After switch-off, our diffusion pump must be cool enough to open within 90 minutes. Its steel floor weighs about 116 kg and holds oil at 230 °C. Left alone, it takes an estimated 180 minutes. Design a water tube that draws heat from the floor's underside. While the pump works, the tube is empty and as hot as the floor.

Measure from the centre of that underside. Heater clamps, about 38 kg of steel, fill it out to 386 mm radius. From 415 mm outward it is cut back, so only the ring between is free to touch.

Water enters and leaves through two ports side by side in the surrounding wall. Their axes are parallel, 54 mm apart and 6.45 mm below the underside. Their bores are 12.8 mm across and begin 428 mm out from the centre; the tube should enter them by 12 mm.

Supply is up to 7 bar. We build 100 pumps a year, with one tube in each.

Only a ring 29 mm wide is free, so the coil is a single hoop of 12.7 mm tube at 398 mm radius. It clears the heater clamps by 5.6 mm and, except at its two ends, lies on the full face of the floor.

The tube is soft copper with a 1 mm wall, rolled and bent from about 2.5 m, and brazed to the floor. Copper conducts well and stands 230 °C when dry. The first water let in flashes to steam, so the outlet must run through metal pipe to an open drain, out of reach and with no valve in it. The tube's axis is 6.45 mm below the steel, which leaves 0.1 mm for braze.

To take 200 K out of the floor and clamps in 80 minutes, it must carry (116 + 38) × 0.5 × 200 / 4,800 = 3.2 kW on average, and more for the oil. I estimate 80 minutes to cool, still to be tested at the floor's middle, which cools last.

The hoop stops short of closing. Each end turns outward on a 26 mm radius, about twice the tube's diameter, after 26 mm of straight. The two legs then run parallel, 54 mm apart, and enter the ports by 12 mm, to 440 mm.

The model, in build123d:

```python
"""Quick cool coil, z up, its legs leaving along +x.

The origin is level with the tube's axis, 6.45 mm below the centre of the floor's underside.
"""

from math import atan, cos, degrees, hypot, radians, sin, sqrt
from build123d import *

TUBE_D = 12.7
TUBE_WALL = 1
TUBE_BEND = 26
TUBE_GRIP = 26
QUICK_HALF = 27
QUICK_R, QUICK_END = 398, 440


def polar(r, angle, z=0):
    return Vector(r * cos(radians(angle)), r * sin(radians(angle)), z)


def hoop_path(r, half, end, drop=0):
    """One turn of tube whose two legs leave side by side along x, stepping down by drop."""
    knee = hypot(r + TUBE_BEND, TUBE_GRIP)
    x = sqrt(knee ** 2 - (half + TUBE_BEND) ** 2)
    angle = degrees(atan((half + TUBE_BEND) / x) + atan(TUBE_GRIP / (r + TUBE_BEND)))
    hoop = ThreePointArc(polar(r, -angle), (-r, 0), polar(r, angle))
    leg = [Line(hoop @ 1, hoop @ 1 + (hoop % 1) * TUBE_GRIP)]
    leg.append(TangentArc(leg[-1] @ 1, (x, half), tangent=hoop % 1))
    if drop:
        leg.append(Line(leg[-1] @ 1, (x + TUBE_GRIP, half)))
        for _ in range(2):
            leg.append(TangentArc(leg[-1] @ 1, leg[-1] @ 1 + (2 * drop, 0, -drop / 2), tangent=leg[-1] % 1))
    leg.append(Line(leg[-1] @ 1, (end, half, -drop)))
    return [edge.mirror(Plane.XZ).reversed() for edge in reversed(leg)] + [hoop] + leg


def quick_cool_path():
    return hoop_path(QUICK_R, QUICK_HALF, QUICK_END)


path = quick_cool_path()
d = TUBE_D
wall = TUBE_WALL

with BuildPart() as part:
    with BuildSketch(Plane(path[0] @ 0, z_dir=path[0] % 0)):
        Circle(d / 2)
        if wall:
            Circle(d / 2 - wall, mode=Mode.SUBTRACT)
    sweep(path=Wire(path))

result = part.part
```
